Each of the dock's two water tanks needs a float that tells a magnetic switch outside the tank where the water stands. The same part goes into both, 600,000 a year.

The float slides 10 mm up and down on a fixed upright post. Measure from the post's axis. The post is oval, 6.4 mm wide and 8.4 mm long at its root, and tapers by half a degree a side. Its root is at the bottom in the clean tank, and at the top in the dirty one, where it hangs from the lid. Washers or the tank stop the float at both ends. The switch is 31.5 mm away, square to the oval's long side, and closes at 0.7 mT. It must see the 6 x 3 mm disc magnet, standing upright, at one end of the travel and lose it at the other. The tank's wall is 17 mm from the axis on that side.

The water is clean in one tank and dirty, with detergent, in the other.

The float must rise freely and keep its magnet turned to the switch. I mould it in ABS as an open bell, 32 mm across and 14 mm high, which traps its own air and needs no welded lid. It weighs about 4 g with its magnet, and displaces over 10 g of water when pushed under.

Walls and top are 1.2 mm. A central sleeve with an oval hole, 7.1 mm wide at the bottom, runs on the tapered post with 0.2 to 0.6 mm a side. The oval lets it turn up to 26 degrees each way, and no further.

The magnet's seat is 11 mm off the axis, so the magnet passes about 20 mm from the switch. There it gives roughly 0.9 mT along the post, and much less once it has moved 10 mm. With the float turned by the full 26 degrees, the magnet is 22 mm away and a common N35 gives only about 0.7 mT, which leaves the switch no margin. The magnet must therefore be bought in grade N45, which still gives 0.8 mT there. The seat is 4 mm deep: 3 mm for the magnet and 1 mm for epoxy that keeps water off it. If the bell tips and loses its air it sinks, so the sleeve guides its full height.

CAD program (CadQuery, mm):

```python
"""Float."""

import cadquery as cq
from math import radians, tan

DRAFT = 0.5
MAGNET_H = 3
MAGNET_SEAT = 6.12
FLOAT_H = 14


def float_post(height, width=6.4, draft=DRAFT):
    """Oval, so that the float's magnet stays toward its sensor."""
    return cq.Workplane("XY").slot2D(width + 2, width).extrude(height, taper=draft)


FLOAT_MAGNET, FLOAT_MAGNET_Z = (0, 11), FLOAT_H - MAGNET_H - 1


def make_float():
    """A bell that traps its own air; its magnet is potted under 1 mm of epoxy."""
    ceiling = FLOAT_H - 1.2
    bell = cq.Workplane("XY").circle(32 / 2).extrude(FLOAT_H, taper=1)

    # The wall round the post thickens toward the ceiling
    air = (
        cq.Workplane("XY")
        .circle(29.6 / 2)
        .extrude(ceiling, taper=1)
        .cut(float_post(ceiling, width=9.4, draft=-1))
    )

    # The magnet's boss hangs from the ceiling and narrows downward
    boss_h = ceiling - (FLOAT_MAGNET_Z - 1.2)
    boss = cq.Solid.makeCone(
        8.4 / 2,
        8.4 / 2 - boss_h * tan(radians(DRAFT)),
        boss_h,
        pnt=cq.Vector(*FLOAT_MAGNET, ceiling),
        dir=cq.Vector(0, 0, -1),
    )
    seat = (
        cq.Workplane("XY", origin=(*FLOAT_MAGNET, FLOAT_MAGNET_Z))
        .circle(MAGNET_SEAT / 2)
        .extrude(FLOAT_H - FLOAT_MAGNET_Z)
    )

    return (
        bell.cut(air)
        .union(cq.Workplane(obj=boss))
        .cut(seat)
        .cut(float_post(FLOAT_H, width=7.1))
    )


result = make_float()
```
